This is the pressure tube of a pneumatic cylinder, 242 mm long between two end caps. A piston with lip seals (80.9 mm free diameter) runs in its 80 mm bore at 500 mm/s. Each cap enters with an 80.2 mm spigot, 6 mm long, whose O-ring lies 1.5 to 3.6 mm in from the barrel's end face. Four M10 screws on a 72 mm square hold each cap; they reach 19.3 mm into the barrel and pull about 13 kN each when tightened.

Pressure is 12 bar in service, with 30 bar peaks near the ends. Magnetic switches must drop in from outside anywhere along the length, into T-slots with a 5.2 mm mouth, 6.5 mm inside width and 4.6 mm depth, and sense a ring magnet in the piston. Stay inside a 105 mm square and keep it light. We need 20,000 a year.

The section is the same all along and must let a magnetic field through, so I extrude it in aluminium 6063-T6. The extruder draws the bore to size, which saves honing. The outline is a round wall with four ears for the screws and one flat side for two T-slots, 20 mm either side of centre. The round wall is 3.3 mm thick, and 3.15 mm at the spigots' seats, where 30 bar gives 3 × 40.15 / 3.15 = 38 MPa.

The screw channels are extruded at 7.5 mm, under the 8.5 mm tapping size, so drilling can put them exactly on the 72 mm square. They are threaded 23 mm deep.

Each end gets an 80.3 mm seat for the spigot, 6.2 mm deep. A 30 degree lead-in protects the O-ring and piston seals, and the seat runs out into the bore on a 3 mm radius so that the piston's lips pass it unharmed. The finished barrel is anodised.

CAD program (build123d, mm):

```python
"""Barrel. From z = 0 at the front cap to -BARREL_L."""

from math import radians, tan
from build123d import *

BORE = 80
STROKE = 200
BODY_L = 128 + STROKE  # ISO 15552 L8, between the mounting faces
CAP_L = 43
BARREL_L = BODY_L - 2 * CAP_L
PITCH = 72  # ISO 15552 TG, the mounting pattern for flanges, feet and clevises
MOUNT_D = 10
MOUNT_PITCH = 1.5
MOUNT_CORE_D = MOUNT_D - MOUNT_PITCH
BREAK = 0.3
BLEND_R = 1.5
DIAGONALS = (45, 135, 225, 315)
SPIGOT_SEAT_D = BORE + 0.3  # H8, cut in the barrel's ends together with the screw holes
SPIGOT_L = 6
BARREL_SQUARE, BARREL_R, BARREL_EAR_W, BARREL_EAR_R = 92.6, 43.3, 18.4, 9.3
BARREL_TOP = BARREL_SQUARE / 2
SLOT_X, SLOT_MOUTH, SLOT_W, SLOT_LIP, SLOT_DEPTH = 20, 5.2, 6.5, 1.4, 4.6  # T-slot 8 for position switches
VEE, VEE_ROOT_R = ((35, 0), (32.9, 4.6), (28.5, 0)), 1.2  # x and depth of the groove beside each upper lobe
PROFILE_FILLET = 0.4
LEAD_IN_L, LEAD_IN_ANGLE = 1.1, 30  # for seals and O-rings
LEAD_IN_D = SPIGOT_SEAT_D + 2 * LEAD_IN_L * tan(radians(LEAD_IN_ANGLE))
SPIGOT_SEAT_L, RUN_OUT_R = SPIGOT_L + 0.2, 3  # the seat runs out gently into the bore, so the piston's lips pass
CHANNEL_D = 7.5  # as extruded, with stock for drilling the screw holes to position
BARREL_THREAD_L, BARREL_HOLE_L = 23, 27.5


def half_section(points):
    """A half section to revolve about Z. A point is (radius, z), or (radius, z, fillet) at a rounded corner."""
    with BuildSketch(Plane.XZ) as section:
        Polygon(*[point[:2] for point in points], align=None)
        for r, z, corner in (point for point in points if len(point) == 3):
            fillet(section.vertices().sort_by_distance((r, z, 0))[0], corner)
    return section.sketch


def lobed_outline(square, rim_r, ear_w, ear_r):
    """A round wall with four diagonal ears; a flat face bridges the upper two."""
    with BuildSketch() as outline:
        for angle in DIAGONALS[:2]:
            Rectangle(2 * square, ear_w, rotation=angle)
        Polygon((0, 0), (square, square), (-square, square), align=None)
        RectangleRounded(square, square, ear_r, mode=Mode.INTERSECT)
        Circle(rim_r)
        flank_ends = [v for v in outline.vertices() if min(abs(v.X), abs(v.Y)) < square / 2 - ear_r - 1 and abs(v.Y) > ear_w / 2]
        fillet(flank_ends, BLEND_R)
    return outline.sketch


def screw_places():
    return GridLocations(PITCH, PITCH, 2, 2)


def barrel_outline():
    """The outside of the extruded profile, with its sensor slots and V grooves."""
    with BuildSketch() as outline:
        add(lobed_outline(BARREL_SQUARE, BARREL_R, BARREL_EAR_W, BARREL_EAR_R))
        with Locations((-SLOT_X, BARREL_TOP), (SLOT_X, BARREL_TOP)):
            Rectangle(SLOT_MOUTH, 2 * SLOT_DEPTH, mode=Mode.SUBTRACT)
            with Locations((0, -SLOT_LIP)):
                Rectangle(SLOT_W, SLOT_DEPTH - SLOT_LIP, align=(Align.CENTER, Align.MAX), mode=Mode.SUBTRACT)
        for side in (-1, 1):
            Polygon(*[(side * x, BARREL_TOP - depth) for x, depth in VEE[::-side]], align=None, mode=Mode.SUBTRACT)
        corners = [v for v in outline.vertices() if v.Y > BARREL_TOP - SLOT_DEPTH - 1 and abs(v.X) < PITCH / 2]
        roots = [v for v in corners if abs(abs(v.X) - VEE[1][0]) < 0.1]
        fillet([v for v in corners if v not in roots and abs(v.Y - BARREL_TOP + SLOT_LIP) > 0.1], PROFILE_FILLET)
        fillet([outline.vertices().sort_by_distance(root)[0] for root in roots], VEE_ROOT_R)
    return outline.sketch


seat_r, seat_end = SPIGOT_SEAT_D / 2, -SPIGOT_SEAT_L - RUN_OUT_R
seat = half_section([(0, 0), (LEAD_IN_D / 2, 0), (seat_r, -LEAD_IN_L), (seat_r, seat_end, RUN_OUT_R), (0, seat_end)])
with BuildPart() as barrel:
    with BuildSketch():
        add(barrel_outline())
        Circle(BORE / 2, mode=Mode.SUBTRACT)
        with screw_places():
            Circle(CHANNEL_D / 2, mode=Mode.SUBTRACT)
    extrude(amount=-BARREL_L)
    for end in (Plane.XY, Plane((0, 0, -BARREL_L), x_dir=(1, 0, 0), z_dir=(0, 0, -1))):
        revolve(end.location * seat, Axis.Z, mode=Mode.SUBTRACT)
        with Locations(end):
            with screw_places():
                Hole(MOUNT_CORE_D / 2, BARREL_HOLE_L)
                CounterSinkHole(MOUNT_D / 2, MOUNT_D / 2 + BREAK, BARREL_THREAD_L, 90)

result = barrel.part
```
